In a hydraulic chuck, oil at 114 to 150 MPa squeezes this sleeve onto a 12 h6 tool shank, which must then hold 45 N m with friction 0.12. All positions count from the sleeve's rear end. The housing has a 16 mm through seat that ends at 67.3 mm in a flat face; from there the outside continues a cone of 4.5 degrees a side to 24 mm at 68.5 mm. Oil arrives through two slanting 2 mm bores, whose axes meet the seat at 8 and 7 mm, and the seat has 2 mm wide relief grooves centred at 32.3 and 60.3 mm, which belong at the outer ends of the oil space. Shanks enter 36 to 46 mm from the nose. An M10 x 1 length stop, 20.5 mm long, works behind them, and an O-ring seals on the rear face. The tool pushes sideways with 1.5 kN at the nose. Yearly need: 2,000.

The wall must close up to 0.019 mm of play and still grip. 42CrMo4 can be turned, brazed in and hardened together with the housing. The bore is ground last, to 12.003 to 12.008 mm.

Two zones, 13.5 mm long with a 0.8 mm wall, grip in two rings. On the smallest shank, closing takes 312 MPa of hoop stress, which leaves (114 × 6.8 − 312 × 0.8) / 6 = 88 MPa of grip. Over 24.2 mm of length that holds 58 N m, less what the stiff zone ends take.

Brazed lands at the front, behind the zones and at the tail carry the side load. Each has a groove for a ring of filler wire, the long one behind the zones has two, and 0.02 mm a side is left for the braze. Only the collar locates the sleeve lengthwise. A ring groove at 8 mm collects the oil, and two channels, 0.8 mm deep, lead it forward. The tail is bored for the M10 x 1 thread over 22.5 mm.

The part in CadQuery (millimetres):

```python
"""Sleeve. Two thin zones grip the tool; brazed lands carry them at both ends, the rear one from the tail right up to them."""

from math import radians, tan
import cadquery as cq

EDGE = 0.3
CORNER = 0.5
LENGTH = 90
NOSE_D = 24
NECK_ANGLE = 4.5
SHANK_D = 12
SHANK_PLAY = 0.003
BORE_EDGE = 0.4
COLLAR_T = 1.2
NOSE_EDGE = 0.8
BORE_L, BORE_RELIEF_D, BORE_RELIEF_W = 46, 12.4, 2
DIRT_D, DIRT_W = 12.3, 0.8  # grooves that take the film off the shank
SEAT_D, BRAZE_PLAY, LAND_L = 16, 0.04, 6  # the seat runs right through, so only the collar locates the sleeve
FILLER_W, FILLER_DEEP, FILLER_AT = 1, 0.6, (1, 13, 19)  # grooves for rings of 0.5 copper wire, from the tail
WALL, OIL_GAP, ZONE_L, BAND_L = 0.8, 0.2, 13.5, 3
FEED_AT, FEED_R, CHANNEL_DEEP = 8, 1, 0.8  # a ring groove and two channels lead the oil through rear land and band
STOP_D = 10
NUT_FLOOR = 21.5
NECK_END = LENGTH - COLLAR_T
BORE_D, SEAT_Z = SHANK_D + SHANK_PLAY, NUT_FLOOR
SLEEVE_L, COLLAR_Z = LENGTH - SEAT_Z, NECK_END - SEAT_Z
BORE_FLOOR = SLEEVE_L - BORE_L
LAND_R, GAP_R, THIN_R = (SEAT_D - BRAZE_PLAY) / 2, SEAT_D / 2 - OIL_GAP, SHANK_D / 2 + WALL
FRONT_ZONE = COLLAR_Z - LAND_L - ZONE_L
REAR_ZONE = FRONT_ZONE - BAND_L - ZONE_L
FILLER_ZS = [*FILLER_AT, COLLAR_Z - FILLER_W]
DIRT_ZS = [REAR_ZONE + ZONE_L / 2, FRONT_ZONE + ZONE_L / 2]
CHANNEL_END = FRONT_ZONE + FEED_R


def neck_r(z):
    return NOSE_D / 2 + (LENGTH - z) * tan(radians(NECK_ANGLE))


TAIL = [(LAND_R - EDGE, 0), (LAND_R, EDGE)]
COLLAR = [(LAND_R, COLLAR_Z), (neck_r(NECK_END), COLLAR_Z), (NOSE_D / 2, SLEEVE_L - NOSE_EDGE), (NOSE_D / 2 - NOSE_EDGE, SLEEVE_L)]


def groove(floor_r, z, width):
    """The room of a groove around the sleeve, from z upwards."""
    return cq.Workplane("XY", origin=(0, 0, z)).circle(NOSE_D / 2).circle(floor_r).extrude(width)


sleeve = (
    cq.Workplane("XZ")
    .polyline([(STOP_D / 2, 0), *TAIL, *COLLAR, (STOP_D / 2, SLEEVE_L)])
    .close()
    .revolve(360, (0, 0, 0), (0, 1, 0))
)

for z in (REAR_ZONE, FRONT_ZONE):
    zone = groove(THIN_R, z, ZONE_L).edges(cq.selectors.RadiusNthSelector(0)).fillet(CORNER)
    sleeve = sleeve.cut(zone)
sleeve = sleeve.cut(groove(GAP_R, REAR_ZONE + ZONE_L, BAND_L))
for z in FILLER_ZS:
    sleeve = sleeve.cut(groove(LAND_R - FILLER_DEEP, z, FILLER_W))

feed = cq.Workplane("XZ").moveTo(LAND_R, FEED_AT).circle(FEED_R).revolve(360, (0, 0, 0), (0, 1, 0))
channel_r = LAND_R - CHANNEL_DEEP + FEED_R
channels = (
    cq.Workplane("XY", origin=(0, 0, FEED_AT))
    .pushPoints([(channel_r, 0), (-channel_r, 0)])
    .circle(FEED_R)
    .extrude(CHANNEL_END - FEED_AT)
)
sleeve = sleeve.cut(feed).cut(channels)

sleeve = sleeve.faces(">Z").workplane().hole(BORE_D, BORE_L)
sleeve = sleeve.faces(">Z").edges(cq.selectors.RadiusNthSelector(0)).chamfer(BORE_EDGE)
sleeve = sleeve.cut(
    cq.Workplane("XY", origin=(0, 0, BORE_FLOOR)).circle(BORE_RELIEF_D / 2).extrude(BORE_RELIEF_W)
)
for z in DIRT_ZS:
    sleeve = sleeve.cut(cq.Workplane("XY", origin=(0, 0, z - DIRT_W / 2)).circle(DIRT_D / 2).extrude(DIRT_W))

result = sleeve
```
